We need the member that carries a cabinet bay's floor from front to back. Each bay stands on two of them, centred 361 mm either side of the bay's middle. They join two stainless cross bars, 25 mm high, whose facing sides are 820 mm apart. The cabinet's sump floor lies flat on top of the bars, and these members must support it at that level. The side wall comes down beside the frame, with its inner face 388 mm from the middle.

A loaded bay weighs 620 kg. Of this, 400 kg is a vessel standing 25 mm off centre, so the worse member carries about 3.2 kN, spread over its length. Keep it light: two bays on their frame pass an airlock that takes 600 kg. It sits outside the fumes and must not rust or need paint. Quantity: 160 a year.

The job is a short beam, 820 mm between two bars, under a spread load of 3.2 kN. I use stainless 304 box tube, 50 x 25 x 2 mm, sawn square and welded to the bars, which are stainless too.

The 25 mm height equals that of the bars, so the floor lies on one level. Strength then has to come from width and wall. Taken as simply supported, the tube sees 3,180 N x 820 / 8 = 326,000 N mm. Its section modulus is about 2,250 mm³, which gives 145 MPa; 304 yields at about 210.

At 50 mm wide the tube ends 386 mm from the bay's middle, 2 mm clear of the side wall. It weighs 0.22 L x 7.9 = 1.8 kg. A solid bar of the same outline would weigh about 8 kg, and there are four in each frame. The tube has no holes.

The model, in CadQuery:

```python
"""Frame side."""

import cadquery as cq

BAY_D = 1000
FRAME_W = 50
FRAME_H = 25
FRAME_WALL = 2
CROSS_W = 30
FOOT_Y = 75
CROSS_Y = (FOOT_Y, BAY_D - FOOT_Y)

length = CROSS_Y[1] - CROSS_Y[0] - CROSS_W

outer = (
    cq.Workplane("XY")
    .box(length, FRAME_W, FRAME_H, centered=(True, True, False))
    .edges("|X")
    .fillet(2 * FRAME_WALL)
)
bore = (
    cq.Workplane("XY", origin=(0, 0, FRAME_WALL))
    .box(length, FRAME_W - 2 * FRAME_WALL, FRAME_H - 2 * FRAME_WALL, centered=(True, True, False))
    .edges("|X")
    .fillet(FRAME_WALL)
)

result = outer.cut(bore)
```
